In a planetary gearbox's first stage, three planet pins are held at one end by a splined carrier. This plate holds their other ends. Datum: the plate's front face, toward the planets.
- Pins: 6.02 across at this end, 3.8 long, 24 from the axis, 120° apart. They must line up with the carrier's holes.
- The motor's sun gear, 17.6 over its teeth, is pushed through the middle at assembly.
- Behind, at 4.5, stands a fixed PTFE-faced thrust ring, 32 × 54, which limits the carrier's float.
- A ring gear, 78.5 across inside its teeth, surrounds it.
- The stage passes 54 N m at up to 1000 rpm, in grease.
- 600 needed yearly.

Each pin carries 54/(3 × 0.024) = 750 N, and the carrier takes all of it: this plate is held by the pins alone, so it has nothing to pass torque on to. What it does is keep their ends square. With the load midway along the 12 mm between the two plates, that takes a moment of about 750 × 12/8 = 1125 N mm at each pin. Over a 6 × 3.8 seat that is some 6 × 1125/(6 × 3.8²) = 78 MPa at the edges, so plain C45 is strong enough without hardening.

The plate is a turned disc, 62 across and 4 thick. That leaves 4 mm of steel outside each pin hole, 8 to the ring gear all round, and 0.5 of float before the thrust ring. The 24 hole lets the sun pass with 3.2 to spare on each side.

The pin holes decide how evenly the planets share the load. They are reamed in one stroke with the carrier's, and the two plates stay a marked pair. Both faces are ground: the front sets the planets' end play, and the back runs on the thrust ring. The pins end 0.2 below that back face, so they can't scrape.

CAD program (CadQuery, mm):

```python
"""Input cheek."""

import cadquery as cq

MODULE, RING_TEETH = 0.8, 100
INPUT_SUN_TEETH = 20
INPUT_PLANETS = 3
INPUT_PLANET_TEETH = (RING_TEETH - INPUT_SUN_TEETH) // 2
INPUT_ORBIT = MODULE * (INPUT_SUN_TEETH + INPUT_PLANET_TEETH) / 2
INPUT_PIN_SPIGOT = 6
CHEEK = 4
INPUT_DISC, CHEEK_HOLE = 62, 24

result = (
    cq.Workplane("XY")
    .circle(INPUT_DISC / 2)
    .circle(CHEEK_HOLE / 2)
    .extrude(CHEEK)
    .faces(">Z")
    .workplane(origin=(0, 0, CHEEK))
    .polarArray(INPUT_ORBIT, 0, 360, INPUT_PLANETS)
    .hole(INPUT_PIN_SPIGOT)
)
```
